Lower half of the dry box in a pool cleaner, for 3 m of water. Datum: x from the middle, y to the rear, z up.

- Cover: seats at z 116 over a room of x ±100, y 22 to 146; 3 mm O-ring cord. Holes for 3.5 mm screws: x ±21 and ±64 at y 11.5 and 156.5; x ±106.3 at y 15.7 and 152.3; x ±110.5 at y 69 and 110.
- Motor carriers: on both ends, faces at x ±111, axis y 42, z 71.3. Motors 32 mm; O-ring 35.5 × 1.5; 2.9 mm screws 12 (y) and 22.5 (z) off the axis.
- Battery: 130 × 75 × 45, centred on y 103. Its clamp is screwed down at x ±80, y 72 and 132, z 41.
- Chassis floor: z 17, 4.2 mm screws from below at x ±84, y 38 and 130. A weight reaches z 22 at y 60 to 80, and the floor's ribs reach z 23.

A failing cell may raise 0.35 bar inside. 20,000 a year.

At 3 m the floor alone carries 200 × 124 mm × 0.029 MPa = 0.72 kN. The box is moulded in polycarbonate, which is stiff and tough, with 3.5 mm walls. Four ribs each way stiffen the floor from outside; they end near z 24, clear of the weight.

The cover's seal lies between two low walls that stand on the 4.2 mm flange, so the groove doesn't thin it. It is 2.3 mm deep and squeezes the 3 mm cord by 23 %. All sixteen screws stand outside the seal. Water presses the cover on; the screws matter when a cell fails: 0.035 MPa × 208 × 132 mm / 16 = 60 N each.

Each end wall has a thick round seat out to x 111, with a 32.6 mm port and the O-ring's groove. Two slides in the mould form them. Inside, ribs 12 mm high hold the battery in place, and posts rise to z 41 for its clamp. Four feet reach down to the chassis floor.

The model, in CadQuery:

```python
"""Motor box. Two walls on its flange form the O-ring's groove, and the screws' bosses rise between flange and cover."""

import math
import cadquery as cq

TUB = 3
DRAFT = 1.0  # degrees, on walls
FINE = 0.6  # degrees, on ribs, bosses and bores
SIDES = (1, -1)
BIG = (3.4, 4.6, 8.0)  # 4.2 mm
MEDIUM = (2.8, 3.9, 7.0)  # 3.5 mm
SMALL = (2.3, 3.2, 6.0)  # 2.9 mm
TRACK_PITCH = 10
DRIVE_TEETH = 42
BELT, BELT_INSIDE = 3, 2  # thickness, and how much of it lies inside the pitch line
CLEAT_H = 3.5
DRIVE_R = DRIVE_TEETH * TRACK_PITCH / math.tau
AXLE_Z = DRIVE_R + BELT - BELT_INSIDE + CLEAT_H
MODULE = 2
PINION_TEETH = 12
IDLER_TEETH = 30
CENTRES = MODULE * (PINION_TEETH + IDLER_TEETH) / 2
FLOOR_Z = 14  # underside of the chassis
INNER_FLOOR = FLOOR_Z + TUB
BOX_FEET = [(84, 38), (84, 130)]
BOX_X, BOX_Y, BOX_Z, BOX_WALL = 100, (22, 146), (28, 116), 3.5  # inside at the rim; underside and rim
FLANGE_W = 14.5
FLANGE_T = 4.2
FLANGE_SCREW = 10.5
GROOVE = (2, 6, 2.3)
MOTOR_X = 111
MOTOR_D = 32
CARRIER_SCREW = (12, 22.5)
CARRIER_RING = (35.5, 1.5)
BATTERY = (130, 75, 45)
BATTERY_Y = 103
CLAMP_LEGS = [(80, 72), (80, 132)]
CLAMP_FOOT_Z = 41


def tan(degrees):
    return math.tan(math.radians(degrees))


def mirrored(points):
    return [(s * p[0], *p[1:]) for p in points for s in SIDES]


BOX_LENGTH, BOX_MID = BOX_Y[1] - BOX_Y[0], sum(BOX_Y) / 2
BOX_FLOOR = BOX_Z[0] + BOX_WALL
BOX_SCREWS = mirrored([(x, y + s * out) for y, s in zip(BOX_Y, (-1, 1)) for x, out in ((21, FLANGE_SCREW), (64, FLANGE_SCREW), (BOX_X + 6.3, 6.3))] + [(BOX_X + FLANGE_SCREW, y) for y in (69, 110)])


def plan(z, grow=0.0):
    """The box's rounded outline at height z, grown outward."""
    sketch = cq.Sketch().rect(2 * (BOX_X + grow), BOX_LENGTH + 2 * grow).vertices().fillet(4 + grow)
    return sketch.moved(cq.Location(cq.Vector(0, BOX_MID, z)))


def prism(start, end, grow=0.0):
    """The box's outline drawn from height start to end, narrowing on its way by the draft."""
    narrowed = grow - abs(end - start) * tan(DRAFT)
    return cq.Workplane("XY").placeSketch(plan(start, grow), plan(end, narrowed)).loft(ruled=True)


def box_body(grow=0.0):
    """The box's room, grown outward."""
    return prism(BOX_Z[1], BOX_FLOOR - grow, grow)


def pegs(d, start, end, points, draft=FINE, on="XY"):
    """Bosses or core pins of diameter d at height start, narrowing towards end by the draft."""
    length = abs(end - start)
    cone = cq.Solid.makeCone(d / 2, d / 2 - length * tan(draft), length, cq.Vector(0, 0, 0), cq.Vector(0, 0, end - start))
    return (
        cq.Workplane(on)
        .workplane(offset=start)
        .pushPoints(points)
        .eachpoint(lambda loc: cone.moved(loc), useLocalCoordinates=True)
    )


def pilots(screw, mouth, floor, points, on="XY"):
    """The cored holes for thread-forming screws."""
    return pegs(screw[0] + 0.12, mouth, floor, points, on=on)


def ribs(size_x, size_y, start, end, points):
    """Drafted ribs centred on the points, as large as given at their root."""
    inset = abs(end - start) * tan(FINE)
    rib = (
        cq.Workplane("XY", origin=(0, 0, start))
        .rect(size_x, size_y)
        .workplane(offset=end - start)
        .rect(size_x - 2 * inset, size_y - 2 * inset)
        .loft(ruled=True)
        .val()
    )
    return cq.Workplane("XY").pushPoints(points).eachpoint(lambda loc: rib.moved(loc), useLocalCoordinates=True)


rim, flange, at = BOX_Z[1], BOX_Z[1] - GROOVE[2], (CENTRES, AXLE_Z)
CARRIER_HOLES = [(at[0] + s * CARRIER_SCREW[0], at[1] + t * CARRIER_SCREW[1]) for s in SIDES for t in SIDES]

box = (
    box_body(BOX_WALL)
    .union(prism(flange, flange - FLANGE_T, FLANGE_W))
    .union(prism(flange, rim, GROOVE[1] + 2))
)
for s in SIDES:
    box = box.union(pegs(41.6, s * MOTOR_X, s * (BOX_X - 3), [at], -FINE, "YZ"))
    box = box.union(pegs(SMALL[2], s * MOTOR_X, s * (BOX_X - 1), CARRIER_HOLES, -FINE, "YZ"))
box = (
    box.union(pegs(MEDIUM[2], flange, rim, BOX_SCREWS))
    .union(pegs(MEDIUM[2], flange, rim - 13, BOX_SCREWS))
    .union(pegs(9.2, BOX_Z[0] + 1, INNER_FLOOR, mirrored(BOX_FEET)))
)

# ribs against three metres of water
box = (
    box.union(ribs(2 * BOX_X, 2.2, BOX_Z[0] + 1, BOX_Z[0] - 4, [(0, y) for y in (54, 76, 92, 114)]))
    .union(ribs(2.2, BOX_LENGTH, BOX_Z[0] + 1, BOX_Z[0] - 4.3, [(x, BOX_MID) for x in (-60, -20, 20, 60)]))
)
for y, s, deep in zip(BOX_Y, (-1, 1), (36, 56)):
    box = box.union(ribs(2.6, 10, flange - 1, rim - deep, [(x, y + s * 5) for x in (-84, -42, 0, 42, 84)]))
box = box.union(ribs(10, 2.6, flange - 1, rim - 56, mirrored([(BOX_X + 5, y) for y in (89, 131)])))

box = box.cut(box_body())
groove = (
    cq.Workplane("XY")
    .placeSketch(plan(flange, GROOVE[1]))
    .extrude(2 * GROOVE[2])
    .cut(cq.Workplane("XY").placeSketch(plan(flange, GROOVE[0])).extrude(2 * GROOVE[2]))
    .faces("<Z")
    .edges()
    .fillet(0.6)
)
box = box.cut(groove)

box = box.union(pegs(MEDIUM[2] + 0.5, BOX_FLOOR - 1, CLAMP_FOOT_Z, mirrored(CLAMP_LEGS)))
x, y = BATTERY[0] / 2 + 1.4, BATTERY[1] / 2 + 1.4  # ribs round the battery
box = (
    box.union(ribs(2, 40, BOX_FLOOR - 1, BOX_FLOOR + 12, [(s * x, BATTERY_Y) for s in SIDES]))
    .union(ribs(100, 2, BOX_FLOOR - 1, BOX_FLOOR + 12, [(0, BATTERY_Y + s * y) for s in SIDES]))
    .union(pegs(7, BOX_Z[0] + 1, INNER_FLOOR, [(0, BOX_MID)], 5))  # gate pip
    .cut(pilots(MEDIUM, rim, rim - 13, BOX_SCREWS))
    .cut(pilots(BIG, INNER_FLOOR, BOX_Z[0] + 0.3, mirrored(BOX_FEET)))
    .cut(pilots(MEDIUM, CLAMP_FOOT_Z, BOX_FLOOR - 1, mirrored(CLAMP_LEGS)))
)

# in the end walls: the bore that centres the gearbox, the groove of its O-ring, the holes of the carrier's screws
bore, cord = CARRIER_RING
for s in SIDES:
    ring = (
        cq.Workplane("YZ", origin=(s * MOTOR_X, *at))
        .circle(bore / 2 + 1.3 * cord)
        .circle(bore / 2 - 0.2)
        .extrude(-s * 0.77 * cord)
    )
    box = (
        box.cut(pegs(MOTOR_D + 0.6, s * MOTOR_X, s * (BOX_X - 5), [at], on="YZ"))
        .cut(ring)
        .cut(pilots(SMALL, s * MOTOR_X, s * (MOTOR_X - 8), CARRIER_HOLES, "YZ"))
    )

result = box
```
